A servo's case, 40.6×20.2 mm, is open underneath and needs a closure no deeper than 5 mm, 20,000 a year; measure from the centre of the joint plane, with depths downward. Four M2×28 pan screws on 35.5×15.4, heads 3.5×1.3, pass through it into threads that begin 21.2 mm above the plane and are 4.9 mm deep, and two 2.4 mm holes in the case, 2.5 mm deep at x 1.7, y ±7.7, can locate it. Inside, a 17 mm motor at x 9.25 hangs 2.6 mm down, a circuit board lies in the plane on two foam pads, 7×3×3 mm at x −7.5, y ±7.3, which want about 30% of squeeze, and a rubber lead neck 6.4 mm wide bears on the rim at the −x end.

The cap only covers, spaces the screws and pushes up the board and the lead's neck, so moulded PA6-GF30 is enough. It is 4 mm deep with 1.1 mm floor and walls, which leaves 0.3 mm under the motor. Draft is 1° on the walls and 0.5° on the posts.

The screw seats lie 2.6 mm below the joint, so 28 − 2.6 − 21.2 = 4.2 mm of thread engages. The corners are solid between seat and joint, because the screws clamp through them. Each head sits in a recess that is open to the corner. The mould forms it without a slide, and the head stays 0.1 mm inside the underside.

Two pointed 2.2 mm pegs find the case's holes with 0.2 mm of play. Their posts are webbed to the side walls.

Small shelves raise the foam pads to 2.1 mm below the board, which squeezes 3 mm foam by 30%.

CAD program (CadQuery, mm):

```python
"""Bottom cap, with z = 0 on its underside and z upward; the joint plane is at z = 4."""

import math
import cadquery as cq

CASE_L, CASE_W, CASE_R = 40.6, 20.2, 1.2
CAP_TOP = 4
SCREW_PITCH = (35.5, 15.4)
SCREW_SEAT = 1.4
SCREW_CLEAR = 2.4
CAP_DRAFT, CAP_EDGE, HEAD_ROOM_R = 1, 0.3, 1.9
CAP_FLOOR, CAP_WALL, HEAD_WALL, CAP_FILLET, ROOT_R = 1.1, 1.1, 0.7, 0.5, 0.2
PEG_X = 1.7
PEG_PLAY = 0.2
PEG_H = 1.5
PEG_LEAD = 0.5
PEG_WEB = 0.9
PEGS = [(PEG_X, side * SCREW_PITCH[1] / 2) for side in (-1, 1)]
FOAM_X = -7.5
FOAM_Y = 7.3
FOAM_L = 7
FOAM_W = 3
FOAM_R = 0.5
SHELF_Z = 1.9  # the pads stand on it, squeezed by 30%


def corners():
    """The four case screws' places."""
    return [(sx * SCREW_PITCH[0] / 2, sy * SCREW_PITCH[1] / 2) for sx in (-1, 1) for sy in (-1, 1)]


def rounded_rects(points, length, width, radius):
    """Rectangles with rounded corners, centred on the points."""
    return cq.Sketch().push(points).rect(length, width).reset().vertices().fillet(radius).reset()


def corner_plan(radius):
    """A round about each case screw, opened to the case's corner."""
    reach = 5
    points = [(x + math.copysign(reach, x), y + math.copysign(reach, y)) for x, y in corners()]
    return rounded_rects(points, 2 * (reach + radius), 2 * (reach + radius), radius)


def cap_hollow():
    inner_x = CASE_L / 2 - CAP_WALL
    inner_y = CASE_W / 2 - CAP_WALL
    radius = HEAD_ROOM_R + HEAD_WALL
    plan = (
        cq.Sketch()
        .rect(2 * inner_x, 2 * inner_y)
        .push([(sx * inner_x, sy * inner_y) for sx in (-1, 1) for sy in (-1, 1)])
        .rect(
            2 * (inner_x - SCREW_PITCH[0] / 2 + radius),
            2 * (inner_y - SCREW_PITCH[1] / 2 + radius),
            mode="s",
        )
        .reset()
        .vertices("not (>X or <X or >Y or <Y)")
        .fillet(radius)
        .reset()
        .vertices(">X or <X or >Y or <Y")
        .fillet(CAP_FILLET)
        .reset()
    )
    return (
        cq.Workplane("XY", origin=(0, 0, CAP_TOP))
        .placeSketch(plan)
        .extrude(CAP_FLOOR - CAP_TOP, taper=CAP_DRAFT)
        .faces("<Z")
        .edges()
        .fillet(CAP_EDGE)
    )


def cap_head_rooms():
    return (
        cq.Workplane("XY")
        .placeSketch(corner_plan(HEAD_ROOM_R))
        .extrude(SCREW_SEAT, taper=CAP_DRAFT)
        .faces(">Z")
        .edges()
        .fillet(ROOT_R)
    )


peg = (SCREW_CLEAR - PEG_PLAY) / 2
top = cq.Workplane("XY", origin=(0, 0, CAP_TOP))

cap = (
    top.placeSketch(rounded_rects([(0, 0)], CASE_L, CASE_W, CASE_R))
    .extrude(-CAP_TOP, taper=CAP_DRAFT)
    .faces("<Z")
    .edges()
    .fillet(CAP_EDGE)
    .cut(cap_head_rooms())
    .cut(cap_hollow())
)

# two posts, webbed to the walls
posts = top.pushPoints(PEGS).circle(peg).extrude(CAP_FLOOR - CAP_TOP, taper=-CAP_DRAFT / 2)
webs = (
    top.pushPoints([(x, y + math.copysign(CAP_WALL, y)) for x, y in PEGS])
    .rect(PEG_WEB, CAP_WALL)
    .extrude(CAP_FLOOR - CAP_TOP, taper=-CAP_DRAFT / 2)
)
cap = cap.union(posts.union(webs))

# shelves for the board's pads
shelves = (
    cq.Workplane("XY", origin=(0, 0, SHELF_Z))
    .placeSketch(
        rounded_rects(
            [(FOAM_X, -FOAM_Y), (FOAM_X, FOAM_Y)],
            FOAM_L + 2 * FOAM_R,
            FOAM_W + 2 * FOAM_R,
            FOAM_R,
        )
    )
    .extrude(CAP_FLOOR - SHELF_Z, taper=-30)
)
cap = cap.union(shelves)

# their pointed pegs lead the cap on to the case
point = (
    cq.Workplane("XZ")
    .polyline([(0, 0), (peg, 0), (peg, PEG_H - PEG_LEAD), (peg - PEG_LEAD, PEG_H), (0, PEG_H)])
    .close()
    .revolve(360, (0, 0, 0), (0, 1, 0))
)
for x, y in PEGS:
    cap = cap.union(point.translate((x, y, CAP_TOP)))

cap = cap.cut(cq.Workplane("XY").pushPoints(corners()).circle(SCREW_CLEAR / 2).extrude(CAP_TOP))

result = cap
```
